- First gear in the waist drive of a robot arm, on the motor's shaft.
- Shaft: 19 mm with a 6 mm key, 35 mm long from its shoulder to its end. The end has an M5 thread.
- It drives a gear of module 2 with 64 teeth, 16 mm wide, at a centre distance of 86 mm. The teeth lie at the shaft's free end.
- Torque: 4.8 N m steady, about 14 N m at peak, both ways. Speed up to about 3,600 rpm.
- It turns in a bored room of 56 mm, in grease.
- Play at the key would show at the tool, so it must sit firmly. It must come off with hand tools.
- 30 a year.

The centre distance fixes the count: 2 x 86 / 2 - 64 = 22 teeth. The tips are then 48 mm across, 4 mm clear of the room.

At peak, 14 / 0.022 = 640 N acts on a tooth. Over 16 mm of width that bends its root at about 60 MPa, which is easy for 16MnCr5. Case-hardening is there for wear, since this gear turns faster than its mate.

Behind the teeth, a 32 mm hub runs back to the shaft's shoulder. The whole gear is 35.5 mm long, 0.5 mm more than the shaft, so a washer and an M5 screw in the shaft's end clamp it against the shoulder. A fitter undoes one screw.

The clamp alone does not keep it firm. An M5 screw pulls with about 6,000 N, which at a friction of 0.12 on the shaft's 23 mm shoulder holds 6,000 x 0.12 x 0.0107 = 7.7 N m. That covers the steady torque, but at the peak of 14 N m the key must take the rest. A standard key may be 0.03 mm under its 6 mm, so in a keyway of 6.00 mm the gear could rock. The keyway is therefore broached to 5.96 mm, 0.01 mm under the narrowest key. After hardening and grinding it is lapped until it just pushes onto its own motor's key by hand, without play.

It is turned, broached for the key, hobbed and hardened. The bore is ground afterwards to 19.02 mm, because hardening distorts it. The hub is smaller than the tooth roots, so the hob runs out freely.

The model, in build123d:

```python
"""Waist pinion."""

import math
from build123d import *

Z = Vector(0, 0, 1)
CUT = Mode.SUBTRACT
KEYS = {8: (2, 1.0), 12: (4, 1.8), 14: (5, 2.3), 19: (6, 2.8), 24: (8, 3.3), 30: (8, 3.3)}  # DIN 6885: width, depth in the hub
KEYWAY_STOCK = 0.04  # left in the keyway's width, and lapped off to fit the motor's own key
LEAD_IN = 0.5
SERVO = {
    130: dict(pcd=145, screw=8, pilot=110, lip=12, shaft=24, reach=50, stator=125, brake=35, encoder=40),
    100: dict(pcd=115, screw=8, pilot=95, lip=10, shaft=19, reach=45, stator=108, brake=32, encoder=32),
    80: dict(pcd=90, screw=5, pilot=70, lip=8, shaft=19, reach=35, stator=85, brake=32, encoder=30),
    60: dict(pcd=70, screw=4, pilot=50, lip=7, shaft=14, reach=30, stator=68, brake=28, encoder=24),
    40: dict(pcd=46, screw=3, pilot=30, lip=5, shaft=8, reach=22, stator=55, brake=24, encoder=21),
}
SERVO_SHOULDER = 10
WAIST_MODULE = 2
WAIST_TEETH = (22, 64)
WAIST_GEAR_W = 16


def block(x0, x1, y0, y1, z0, z1, mode=Mode.ADD, at=Location()):
    with Locations(at * Pos(x0, y0, z0)):
        Box(x1 - x0, y1 - y0, z1 - z0, align=Align.MIN, mode=mode)


def rod(d, z0, z1, mode=Mode.ADD, at=Location(), points=((0, 0),)):
    with Locations(*(at * Pos(x, y, (z0 + z1) / 2) for x, y in points)):
        Cylinder(d / 2, abs(z1 - z0), mode=mode)


def turned(profile, mode=Mode.ADD, at=Location(), points=((0, 0),)):
    """A revolve of (radius, z) corners about the z of at."""
    half = Face(Wire.make_polygon([(r, 0, z) for r, z in profile]))
    with Locations(*(at * Pos(x, y) for x, y in points)):
        add(Solid.revolve(half, 360, Axis.Z), mode=mode)


def bored(at, d, depth):
    """A seat with its lead-in."""
    turned([(0, 0), (d / 2 + LEAD_IN, 0), (d / 2, -LEAD_IN), (d / 2, -depth), (0, -depth)], CUT, at)


def keyway(d, z0, z1):
    width, depth = KEYS[d]
    width -= KEYWAY_STOCK
    block(0, d / 2 + depth, -width / 2, width / 2, z0, z1, CUT)


def gear_outline(module, count):
    """Involute teeth of 20 degrees, the first on +x."""
    pitch = module * count / 2
    base, tip, root = pitch * math.cos(math.radians(20)), pitch + module, pitch - 1.25 * module
    involute = lambda r: math.tan(math.acos(min(base / r, 1))) - math.acos(min(base / r, 1))
    half = lambda r: (math.pi / 2 - 0.05) / count + involute(pitch) - involute(r)
    spot = lambda r, a: Vector(r * math.cos(a), r * math.sin(a))
    radii, edges, step = [root + 0.3 * module + (tip - root - 0.3 * module) * k / 5 for k in range(6)], [], 2 * math.pi / count
    for a in (k * step for k in range(count)):
        edges += [Edge.make_spline([spot(r, a - half(r)) for r in radii]), Edge.make_three_point_arc(spot(tip, a - half(tip)), spot(tip, a), spot(tip, a + half(tip))),
                  Edge.make_spline([spot(r, a + half(r)) for r in radii[::-1]]),
                  Edge.make_three_point_arc(spot(radii[0], a + half(radii[0])), spot(root, a + step / 2), spot(radii[0], a + step - half(radii[0])))]
    return Face(Wire(edges))


def keyed_gear(module, count, width, bore, hub, length):
    with BuildPart() as gear:
        extrude(gear_outline(module, count), width, dir=Z)
        rod(hub, width, length)
        bored(Pos(0, 0, length), bore + 0.02, length)
        keyway(bore, 0, length)
    return gear.part


WAIST_PINION = (WAIST_MODULE, WAIST_TEETH[0], WAIST_GEAR_W, SERVO[100]["shaft"], 32, SERVO[100]["reach"] + 0.5 - SERVO_SHOULDER)

result = keyed_gear(*WAIST_PINION)
```
